- Holds a flame detector, looking down, in the rear compartment of a solvent cabinet.
- Support: the flat inner face of a 304 frame rail, 50 mm high. Datum: that face and the rail's underside. The roof lies 50 mm above the underside.
- Detector: 350 g, 80 mm body, M20 neck 14 mm long with a nut 26 mm across flats. Its seat is 90 mm below the datum, and its axis 60 mm in front of the rail's face.
- Its plug rises 66 mm above the seat, and the lead needs room to bend over below the roof.
- Load: 0.35 × 9.81 = 3.4 N, steady.
- Isopropyl alcohol vapour, 15 to 30 °C.
- One per cabinet, 60 a year.

The detector must hang well below the roof, because its plug and lead come out of the top. An angle of 2 mm 304 sheet, laser-cut and folded once, reaches down from the rail and then forward.

- **Leg, 130 mm.** It drops 90 mm to the seat and keeps 40 mm against the rail for the weld. Above the seat there is then 140 mm to the roof: 66 for the plug and 74 for the lead's bend.
- **Shelf, 100 × 60 mm.** With the axis 60 mm out, it reaches as far forward as the 80 mm body below it.
- **Hole, 20.5 mm.** It clears the M20 neck, and the nut closes on the open top of the shelf.
- **Strength.** 3.4 N × 60 mm over a section modulus of 60 × 2² / 6 = 40 mm³ gives 5 MPa in the leg, so it needs no gusset.

The rail is 304 too, so the two weld directly.

CAD program (CadQuery, mm):

```python
"""Detector bracket, drawn upside down: -z points up in the cabinet.

The face on z = 0 is the detector's seat, 90 below the rail's underside. The leg's outer face, at x = 50, lies on the rail.
"""

import cadquery as cq

DEPTH = 1300
TUBE = 50
BAY_END = 1655
MID = (TUBE + BAY_END) / 2
REAR = DEPTH - TUBE
GAS_PANEL_T = 2
REAR_DETECTOR, DETECTOR_BRACKET, DETECTOR_LEG = (MID - 120, REAR - 60, 1960), (100, 60), 130


def folded(w, h, t, depth):
    """Sheet of w x h over its outsides, face on z = 0, with a flange folded down at +x. The inside radius is t."""
    outer = 2 * t
    out = w / 2
    return (
        cq.Workplane("XZ")
        .moveTo(-out, 0)
        .lineTo(out - outer, 0)
        .tangentArcPoint((out, -outer), relative=False)
        .lineTo(out, -depth)
        .lineTo(out - t, -depth)
        .lineTo(out - t, -outer)
        .tangentArcPoint((out - outer, -t), relative=False)
        .lineTo(-out, -t)
        .close()
        .extrude(h / 2, both=True)
    )


result = (
    folded(*DETECTOR_BRACKET, GAS_PANEL_T, DETECTOR_LEG)
    .faces(">Z")
    .workplane(origin=(DETECTOR_BRACKET[0] / 2 - REAR + REAR_DETECTOR[1], 0, 0))
    .hole(20.5)
)
```
